Holds one landing leg under the hub of a camera drone. Datum: hub centre in plan, x outward, z = 0 on the deck's underside.

- Leg: 25 mm thin-walled tube, leaning 25° outward on its way down. Its axis meets the deck at x = 61 and the tube ends 12.5 mm short of that, measured along it. The end has notches 6 mm wide and 8 mm deep on its inner and outer sides, and a 4.1 mm fore-and-aft hole 17 mm from the end.
- Deck holes for M2.5: (49, ±14.5), (77, ±17), (90, ±18.5). Locating holes of 3.1 mm: (82, ±9).
- Payload hangers leave y = ±26 free.
- Landing: 60 N upward at x = 197. 30 N on one toe alone twists the leg with 2.1 N m.
- The leg must come out for repair.
- 2,000 a year.

The leg lands 136 mm outboard of where its axis meets the deck, so 60 N arrives as 8.2 N m, and the socket must spread it. A 3 mm flange, 50 mm by 44, takes six screws. About the outer pair, the inner two hold 60 × 107 / 41 = 157 N, or 78 N each. A tapered rib on each side stiffens flange and barrel.

The slanted bore, the keys and the flange come out of one mould in PA6-GF30; milling them from solid would waste most of the block.

The tube enters 33 mm and stands on a shoulder. Two keys fill its notches and resist the twist. An M2.5 cross bolt is tightened on a 4 mm sleeve, 30 mm long, which fills the 4.1 mm holes and pins the tube without crushing it. One clamp screw closes a 22 mm slit to take up play.

Two tapered pips locate the socket on the deck, so the screw holes can have clearance.

CAD program (build123d, mm):

```python
"""Leg socket."""

import math
from build123d import *

SCREW_CLEAR = 2.9
NUT_POCKET = 5.1
NUT_TRAP = 2
SCREW_SEAT = 6
DRAFT = 1
SLOPE = math.tan(math.radians(DRAFT))
EAR_D, EAR_H, EAR_OUT, EAR_TRAP = 6.2, 3.4, 17, 1.7
SLIT = 1.2
CROSS_HOLE = 4.1
CROSS_SEAT, CROSS_BOSS_D, CROSS_BOSS_H = 15, 8.4, 16.4
TUBE_D = 25
LEG_TUBE_L = 300
PLATE_T, GAP = 1.6, 34
TOP_Z = 341.6
DECK_Z = TOP_Z - PLATE_T - GAP
BELLY_Z = DECK_Z - PLATE_T
SIDE_PIVOT_R = 136
MID_POST = (49, 14.5)
CHEEK_T = 5
CHEEK_SPAN = 32
CHEEK_SCREWS_X = (-11.5, -46)
CHEEK_SCREW_Y = (CHEEK_SPAN + CHEEK_T) / 2
TRACK, SKID_Z, SPLAY = 394, 13, 25
LEG_START = 9
LEG_STOP_R = TUBE_D / 2 - 1  # inside the shoulders that the leg's ends stand on
NOTCH_W, NOTCH_L, NOTCH_PLAY = 6, 8, 0.1  # the socket's keys enter the leg's notches and keep the leg from turning
SOCKET_D, SOCKET_MOUTH, SOCKET_EAR_X, SOCKET_SLIT_L = 29, 276, 287, 22
SOCKET_BOLT_X = 292
FLANGE_X, FLANGE_HALF, FLANGE_T = (44, 94), 22, 3
FLANGE_SCREW = (SIDE_PIVOT_R + CHEEK_SCREWS_X[1], CHEEK_SCREW_Y)  # into the feet of the arm's hinge bracket on top of the deck, which take the landing load
FLANGE_RIB_X = 68
FLANGE_BOLT = (77, 17)
FLANGE_HOLES = [(x, side * y) for x, y in (MID_POST, FLANGE_BOLT, FLANGE_SCREW) for side in (1, -1)]
FLANGE_PIP, PIP_D, PIP_TIP_D, PIP_H = (82, 9), 3, 1.6, 1.2  # locate the socket on the bottom plate
UP = (Align.CENTER, Align.CENTER, Align.MIN)


def outline(corners, plane=Plane.XY, radius=0):
    """A polygon of (x, y) or (x, y, radius) corners."""
    if sum(a[0] * b[1] - a[1] * b[0] for a, b in zip(corners, corners[1:] + corners[:1])) < 0:
        corners = corners[::-1]
    with BuildSketch(plane) as shape:
        Polygon(*[c[:2] for c in corners], align=None)
        for x, y, *own in corners:
            if r := own[0] if own else radius:
                fillet(shape.vertices().sort_by_distance((x, y, 0))[0], r)
    return shape.sketch


def flip_y(corners):
    return [(x, -y, *rest) for x, y, *rest in corners]


def spun(profile, z=0.0):
    """A body of revolution about a line along x at height z, from (x, radius) corners."""
    with BuildPart() as part:
        revolve(outline([(profile[0][0], 0), *profile, (profile[-1][0], 0)], Plane.XY.offset(z)), Axis((0, 0, z), (1, 0, 0)))
    return part.part


def ear(x, plane, sides=(1, -1)):
    """Clamp ears that reach from the axis out to their screws, with a shoulder behind each nut."""
    with BuildPart() as part:
        for side in sides:
            with BuildSketch(plane) as plan:
                with Locations((x, side * EAR_OUT / 2)):
                    SlotCenterToCenter(EAR_OUT, EAR_D, rotation=90)
            with BuildSketch(plane) as shoulder:
                with Locations((x, side * (EAR_OUT - EAR_TRAP) / 2)):
                    Rectangle(EAR_D, EAR_OUT - EAR_TRAP)
            for up in (1, -1):
                extrude(plan.sketch, up * EAR_H, taper=DRAFT)
                extrude(shoulder.sketch, up * (EAR_H + NUT_TRAP), taper=DRAFT)
    return part.part


def screw_way(x, y, plane, seat=EAR_H, hole=SCREW_CLEAR):
    """A clearance hole with a hexagon pocket on each side, for a screw's head or its nut."""
    with BuildPart() as part:
        with Locations(plane * Pos(x, y)):
            Cylinder(hole / 2, 2 * seat)
        for face in (plane * Pos(x, y, seat), plane * Pos(x, y, -seat) * Rot(180, 0, 0)):
            with BuildSketch(Plane(face)):
                RegularPolygon(NUT_POCKET / 2, 6, major_radius=False)
            extrude(amount=NUT_TRAP)
            with Locations(face * Pos(0, 0, NUT_TRAP)):
                Cone(SCREW_SEAT / 2, SCREW_SEAT / 2 + 20 * SLOPE, 20, align=UP)
    return part.part


def cross_boss(x, plane):
    """The two bosses of a cross bolt."""
    with BuildPart() as part:
        with BuildSketch(plane) as boss:
            with Locations((x, 0)):
                Circle(CROSS_BOSS_D / 2)
        for side in (1, -1):
            extrude(boss.sketch, side * CROSS_BOSS_H, taper=DRAFT)
    return part.part


def notches(x, play=0.0):
    """The notches through both walls of a leg tube's end that lies at x."""
    with BuildPart() as part:
        with BuildSketch(Plane((x, 0, 0))):
            SlotOverall(2 * (NOTCH_L - play), NOTCH_W - 2 * play)
        extrude(amount=TUBE_D, both=True)
    return part.part


def leg_keys(x):
    """The two ribs that fill those notches."""
    with BuildPart() as keys:
        add(notches(x, NOTCH_PLAY))
        add(spun([(x - NOTCH_L, LEG_STOP_R), (x + NOTCH_L, LEG_STOP_R)]), mode=Mode.SUBTRACT)
    return keys.part


def blade(start, end, half):
    """A clamp slit in the plane z = 0 that widens toward x = end."""
    with BuildPart() as part:
        thin = SLIT / 2 - abs(end - start) * SLOPE / 2
        extrude(outline([(start, -thin), (end, -SLIT / 2), (end, SLIT / 2), (start, thin)], Plane.XZ), half, both=True)
    return part.part


LEG = Plane((TRACK / 2, 0, SKID_Z), x_dir=(-math.sin(math.radians(SPLAY)), 0, math.cos(math.radians(SPLAY))), z_dir=(0, 1, 0))
LEG_TO_BELLY = Pos(0, 0, -BELLY_Z) * LEG.location


def socket_core():
    """The leg's bore and its clamp slit, along the leg."""
    bore, end = TUBE_D / 2, LEG_START + LEG_TUBE_L
    with BuildPart() as core:
        add(spun([(SOCKET_MOUTH, bore + 0.5), (SOCKET_MOUTH + 0.5, bore), (end, bore), (end, LEG_STOP_R), (end + 25, LEG_STOP_R - 25 * SLOPE)]))
        add(leg_keys(end), rotation=(90, 0, 0), mode=Mode.SUBTRACT)
        with Locations((0, 12)):
            add(blade(SOCKET_MOUTH + SOCKET_SLIT_L, SOCKET_MOUTH, 12))
    return core.part


def socket_moulding():
    """In the hub's x and y, with z = 0 on the underside of the bottom plate."""
    collar, (inner, outer), lean = SOCKET_D / 2, FLANGE_X, math.tan(math.radians(SPLAY))
    with BuildPart() as shank:
        add(spun([(SOCKET_MOUTH, collar + 0.5), (SOCKET_MOUTH + 2, collar + 0.5), (SOCKET_MOUTH + 2.5, collar), (SOCKET_MOUTH + 60, collar)]))
        add(ear(SOCKET_EAR_X, Plane.XY, sides=[1]))
        add(cross_boss(SOCKET_BOLT_X, Plane.XY))
        add(screw_way(SOCKET_EAR_X, EAR_OUT, Plane.XY), mode=Mode.SUBTRACT)
        add(screw_way(SOCKET_BOLT_X, 0, Plane.XY, CROSS_SEAT, CROSS_HOLE), mode=Mode.SUBTRACT)
    with BuildPart() as socket:
        add(LEG_TO_BELLY * shank.part)
        with BuildSketch(Plane.XZ) as flange:
            add(outline([(inner - 2 * lean, 2), (inner + FLANGE_T * lean, -FLANGE_T), (outer, -FLANGE_T), (outer, 2)]))
        for side in (1, -1):
            extrude(flange.sketch, side * FLANGE_HALF, taper=DRAFT / 2)
            loft([outline([(FLANGE_RIB_X - w, -1), (FLANGE_RIB_X + w, -1), (FLANGE_RIB_X + w, -z), (FLANGE_RIB_X - w, -z)], Plane.XZ.offset(side * y)) for y, w, z in ((10, 1.2, 28), (FLANGE_HALF - 0.5, 1, FLANGE_T + 1))])
        split(bisect_by=Plane.XY, keep=Keep.BOTTOM)
        with Locations(FLANGE_PIP, *flip_y([FLANGE_PIP])):
            Cone(PIP_D / 2, PIP_TIP_D / 2, PIP_H, align=UP)
        add(LEG_TO_BELLY * socket_core(), mode=Mode.SUBTRACT)
    return socket.part


with BuildPart() as socket:
    add(socket_moulding())
    with Locations(*FLANGE_HOLES):
        Cylinder(SCREW_CLEAR / 2, 2 * FLANGE_T, mode=Mode.SUBTRACT)

result = socket.part
```
